Both motors and the board of a pool robot must stay dry in this housing at 5 m depth (0.05 N/mm²), with about 43 W of heat inside at the motors' rated loads. Take x from the robot's middle, y rearward from the front axle, z up from the floor. The pump motor, a 63 mm can reaching down to z 38, hangs from z 116 at x 0, y 121, on a 53 mm square of screws; its 8 mm shaft rises through two 22 x 6 mm seals to an impeller duct seated at z 150, with screws at x ±36, y 89 and 153. A drive unit with a 60 mm spigot and four screws on an 80 mm circle plugs in at x 143, y 85.1, z 78. The 56 x 96 mm board hangs at z 60 round x -66, y 104. An M20 connector enters from above at x -70, y 68, and a cable clamp sits at x 55, y 64, z 148. A cover closes it at z 34, and a tray lies above z 132.3, with an 81 x 77 mm opening round the pump's shaft for the seal housing and the duct's posts; it ends short of the clamp. Yearly: 60,000.

The box needs stiffness, little swelling in water and accurate seats, so it is injection moulded in PBT-GF30. The core forms the inside, and one slide forms the drive's collar.

It steps in height. Over the motors it reaches z 132, just under the tray; over the board it stops at z 88, which leaves room for the connector and its plug. Walls are 3.2 mm. The high roof, taken as a clamped plate without ribs, sees about 0.46 x 0.05 x 106² / 3.2² = 25 MPa, and two inner ribs lower that beside the pump. Outer ribs brace the long side walls.

The foot carries a flange 11 mm wide and 4 mm thick with twelve screw holes, which spread the clamping round the cover's seal. Under the drive's collar two of them stand 92 mm apart, against 65 mm at most elsewhere, so the cover carries a rib 2.8 mm thick and 8.5 mm deep from one to the other, which keeps the seal squeezed. The pump's centring ring and seal seat stand on one axis in the roof. Posts for the duct, the clamp's cradle and the board's posts are part of the same moulding, so no brackets are needed.

CAD program (FreeCAD, mm):

```python
"""Motor box."""

import math

import FreeCAD as App
import Part
from FreeCAD import Vector

DRAFT = 1.0
FINE = 0.6  # draft of the collar with its ribs and bosses, the board's posts, the screw holes and the seal seat
FRONT_TEETH = 40
FRONT_Z = 70
DRIVE_MODULE, DRIVE_TEETH, DRIVE_Z = 3, 17, 78
DRIVE_Y = math.sqrt((DRIVE_MODULE * (FRONT_TEETH + DRIVE_TEETH) / 2) ** 2 - (DRIVE_Z - FRONT_Z) ** 2)
BOX = (-100, 128, 46, 162)  # x and y of the outside at the rim
BOX_Z, BOX_TOP, BOX_LOW, BOX_STEP_X, BOX_WALL, BOX_R, BOX_FLANGE = 34, 132, 88, -45, 3.2, 10, 11
END_SCREWS = [(BOX[1] + 6.5, 136), (BOX[1] + 1.7, BOX[2] - 1.7)]
BOX_SCREWS = [(x, y) for x in (-85, -20, 45, 108) for y in (BOX[2] - 6.5, BOX[3] + 6.5)] + [(BOX[0] - 6.5, 76), (BOX[0] - 6.5, 132), *END_SCREWS]
COLLAR_X = 143
SPIGOT_D = 60
FLANGE_PCD = 80
SEAL_D, SEAL_W, SEALS, SEAL_BOSS_D = 22, 6, 2, 29  # two seals in a row on the pump's shaft, with grease between them
PUMP_Y, PUMP_Z, PUMP_HOLES, PUMP_PILOT_D, PUMP_SEAL_Z = 121, 116, 53, 26, 127
IMPELLER_Z = 150
DUCT_SCREWS = [(x, PUMP_Y + y) for x in (-36, 36) for y in (-32, 32)]
CLAMP_AT, CLAMP_SPAN, CLAMP_BORE, CLAMP_TEETH, SOCKET_AT = (55, 64, 148), 22, 9, (-6, 0, 6), (-70, 68)
BOARD_AT = (-66, 104, 60)
BOARD_HOLES = [(23, -43), (-18, -43), (23, 43), (-18, 39)]
SMALL = (2.9, 13, 5.5, 2.4)
MEDIUM = (3.5, 13, 6.6, 2.9)
SIDES = (1, -1)


def tan(degrees):
    return math.tan(math.radians(degrees))


def polar(r, degrees):
    return r * math.cos(math.radians(degrees)), r * math.sin(math.radians(degrees))


def corners(z, x0, x1, y0, y1, r):
    """The corners of a rounded rectangle: for each its centre and the three points of its arc."""
    found = []
    centres = [(x0 + r, y0 + r), (x1 - r, y0 + r), (x1 - r, y1 - r), (x0 + r, y1 - r)]
    for k, (x, y) in enumerate(centres):
        centre = Vector(x, y, z)
        found.append([centre] + [centre + Vector(*polar(r, 90 * k + turn), 0) for turn in (180, 225, 270)])
    return found


def stack(low, high):
    """A solid through two rounded rectangles (z, x0, x1, y0, y1, radius), whose faces stay planes and cones."""
    rounded = low[5] > 0
    levels = [corners(*low), corners(*high)]
    faces = []
    for level in levels:
        edges = []
        for this, following in zip(level, level[1:] + level[:1]):
            if rounded:
                edges.append(Part.Arc(*this[1:]).toShape())
            edges.append(Part.makeLine(this[3], following[1]))
        faces.append(Part.Face(Part.Wire(edges)))
    for k in range(4):
        a, b = levels[0][k], levels[1][k]
        c, d = levels[0][(k + 1) % 4], levels[1][(k + 1) % 4]
        faces.append(Part.Face(Part.makePolygon([a[3], c[1], d[1], b[3], a[3]])))
        if rounded:
            faces.append(Part.makeLine(a[1], b[1]).revolve(a[0], Vector(0, 0, 1), 90))
    return Part.makeSolid(Part.Shell(faces))


def prism(sides, z0, z1, draft, grow=0.0, r=0):
    """A rectangle (x0, x1, y0, y1), moved outward by grow, carried from z0 to z1; it narrows on the way by the draft."""
    x0, x1, y0, y1 = sides
    rows = []
    for z, g in ((z0, grow), (z1, grow - abs(z1 - z0) * tan(draft))):
        rows.append((z, x0 - g, x1 + g, y0 - g, y1 + g, r + g if r else 0))
    return stack(*rows)


def rod(d, z0, z1, draft=0.0, at=(0, 0), plane=App.Placement()):
    """A pin of diameter d at z0 that runs to z1 and narrows by the draft."""
    base, way, length = Vector(at[0], at[1], z0), Vector(0, 0, math.copysign(1, z1 - z0)), abs(z1 - z0)
    if draft:
        pin = Part.makeCone(d / 2, d / 2 - length * tan(draft), length, base, way)
    else:
        pin = Part.makeCylinder(d / 2, length, base, way)
    return pin.transformed(plane.toMatrix())


def spun(points):
    """A solid of revolution about z, from corners (r, z)."""
    profile = Part.makePolygon([Vector(r, 0, z) for r, z in points + points[:1]])
    return Part.Face(profile).revolve(Vector(0, 0, 0), Vector(0, 0, 1), 360)


def pilot(screw, mouth, end, at=(0, 0), plane=App.Placement()):
    """The cored hole for a thread-forming screw, with its lead-in."""
    r, way = round(0.8 * screw[0], 1) / 2, math.copysign(1, end - mouth)
    tip = r - abs(end - mouth) * tan(FINE)
    hole = spun([(0, mouth - way), (r + 0.5, mouth - way), (r + 0.5, mouth), (r, mouth + way * 0.6), (tip, end), (0, end)])
    return hole.translated(Vector(at[0], at[1], 0)).transformed(plane.toMatrix())


def clearance(screw):
    return screw[0] + 0.5


FLANGE_SCREWS = [polar(FLANGE_PCD / 2, 45 + 90 * k) for k in range(4)]
PUMP_SCREWS = [(x * PUMP_HOLES / 2, y * PUMP_HOLES / 2) for x in SIDES for y in SIDES]
CLAMP_SCREWS = [(0, y * CLAMP_SPAN / 2) for y in SIDES]
BOARD_POSTS = [(BOARD_AT[0] - x, BOARD_AT[1] + y) for x, y in BOARD_HOLES]
SEAL_FLOOR_R = SEAL_D / 2 - SEALS * SEAL_W * tan(FINE)  # the seats narrow by their draft, and squeeze the seals' rubber cases
COLLAR = App.Placement(Vector(COLLAR_X, DRIVE_Y, DRIVE_Z), App.Rotation(Vector(0, 1, 0), Vector(0, 0, 1), Vector(1, 0, 0)))  # runs along x


def box_body(depth=0.0, foot=BOX_Z):
    """The motor box: tall over the motors, low over the board."""
    grow = (BOX_Z - foot) * tan(DRAFT) - depth
    tall = prism((BOX_STEP_X - 1.7, *BOX[1:]), foot, BOX_TOP - depth, DRAFT, grow, BOX_R)
    low = prism((BOX[0], 0, *BOX[2:]), foot, BOX_LOW - depth, DRAFT, grow, BOX_R)
    return tall.fuse(low).removeSplitter()


def collar_bore():
    r = SPIGOT_D / 2
    bore = spun([(0, -24), (r + 0.1, -24), (r + 0.3, -3.4), (r + 2, -3.4), (r + 2, -0.5), (r + 2.3, 0), (0, 0)])
    return bore.transformed(COLLAR.toMatrix())


def make_motor_box():
    under = BOX_TOP - BOX_WALL
    solids = [prism(BOX, BOX_Z, BOX_Z + 4, DRAFT, BOX_FLANGE, BOX_R)]
    holes = []
    for x, high in ((-60, BOX_LOW), (0, BOX_TOP), (24, BOX_TOP), (66, BOX_TOP), (88, BOX_TOP)):  # ribs against the water's pressure
        solids.append(stack((BOX_Z + 3, x - 1.4, x + 1.4, BOX[2] - 8, BOX[3] + 8, 0),
                            (high - 12, x - 0.55, x + 0.55, BOX[2] - 0.5, BOX[3] + 0.5, 0)))
    solids.append(rod(SPIGOT_D + 7.6, 0, -22, -FINE, plane=COLLAR))
    for x, y in FLANGE_SCREWS:
        turn = App.Placement(Vector(0, 0, 0), App.Rotation(Vector(0, 0, 1), math.degrees(math.atan2(y, x))))
        rib = prism((SPIGOT_D / 2 + 3, FLANGE_PCD / 2, -1, 1), 0, -18, -FINE)
        solids.append(rib.transformed((COLLAR * turn).toMatrix()))
        solids.append(rod(7, 0, -18, -FINE, (x, y), COLLAR))
        holes.append(pilot(MEDIUM, 0, -15.5, (x, y), COLLAR))
    case = box_body().fuse(solids).removeSplitter()
    case = case.cut(holes).cut(box_body(BOX_WALL, BOX_Z - 1)).cut(collar_bore()).removeSplitter()

    solids = [prism((x - 1.1, x + 1.1, BOX[2] + 3, BOX[3] - 3), under + 1, under - 11, DRAFT) for x in (55, 90)]
    holes = []
    # Pump: seal housing, centring ring and four bosses
    mouth, ring = PUMP_SEAL_Z + SEALS * SEAL_W + 1, PUMP_PILOT_D / 2 + 0.03
    solids.append(rod(SEAL_BOSS_D - 1, BOX_TOP - 1, mouth, DRAFT, (0, PUMP_Y)))
    solids.append(rod(31, under + 1, PUMP_Z, DRAFT, (0, PUMP_Y)))
    seat = spun([(0, PUMP_Z - 1), (ring + 0.5, PUMP_Z - 1), (ring + 0.5, PUMP_Z), (ring + 0.03, PUMP_Z + 0.6), (ring, PUMP_Z + 4.2), (ring - 1, PUMP_SEAL_Z - 2.5), (4.8, PUMP_SEAL_Z - 2.5),
                 (4.8, PUMP_SEAL_Z), (SEAL_FLOOR_R, PUMP_SEAL_Z), (SEAL_D / 2, mouth - 0.8), (SEAL_D / 2 + 0.4, mouth), (0, mouth)])
    holes.append(seat.translated(Vector(0, PUMP_Y, 0)))
    for x, y in PUMP_SCREWS:
        solids.append(rod(7.8, under + 1, PUMP_Z, DRAFT, (x, PUMP_Y + y)))
        holes.append(pilot(MEDIUM, PUMP_Z, under, (x, PUMP_Y + y)))
    for at in DUCT_SCREWS:
        solids.append(rod(8, BOX_TOP - 1, IMPELLER_Z, DRAFT, at))
        holes.append(pilot(MEDIUM, IMPELLER_Z, BOX_TOP + 0.5, at))
    x, y, z = CLAMP_AT  # cradle of the cable clamp
    solids += [prism((x + dx - 1.2, x + dx + 1.2, y - 9, y + 9), BOX_TOP - 1, z, DRAFT) for dx in CLAMP_TEETH]
    solids += [prism((x + CLAMP_TEETH[0], x + CLAMP_TEETH[-1], y0, y1), BOX_TOP - 1, z, DRAFT) for y0, y1 in ((y + 6.6, y + 9), (y - 9, y - 6.6))]
    holes.append(Part.makeCylinder(CLAMP_BORE / 2, 18, Vector(x - 9, y, z), Vector(1, 0, 0)))
    for _, dy in CLAMP_SCREWS:
        solids.append(rod(8, BOX_TOP - 1, z, DRAFT, (x, y + dy)))
        holes.append(pilot(MEDIUM, z, BOX_TOP + 0.5, (x, y + dy)))
    for at in BOARD_POSTS:
        solids.append(rod(6.6, BOX_LOW - 2, BOARD_AT[2], FINE, at))
        holes.append(pilot(SMALL, BOARD_AT[2], BOARD_AT[2] + 22, at))
    holes.append(rod(20.3, BOX_LOW - 5, BOX_LOW + 1, 0, SOCKET_AT))
    holes += [rod(clearance(MEDIUM) + 0.3, BOX_Z - 1, BOX_Z + 5, 0, at) for at in BOX_SCREWS]
    return case.fuse(solids).removeSplitter().cut(holes).removeSplitter()


result = make_motor_box()
Part.show(result)
```
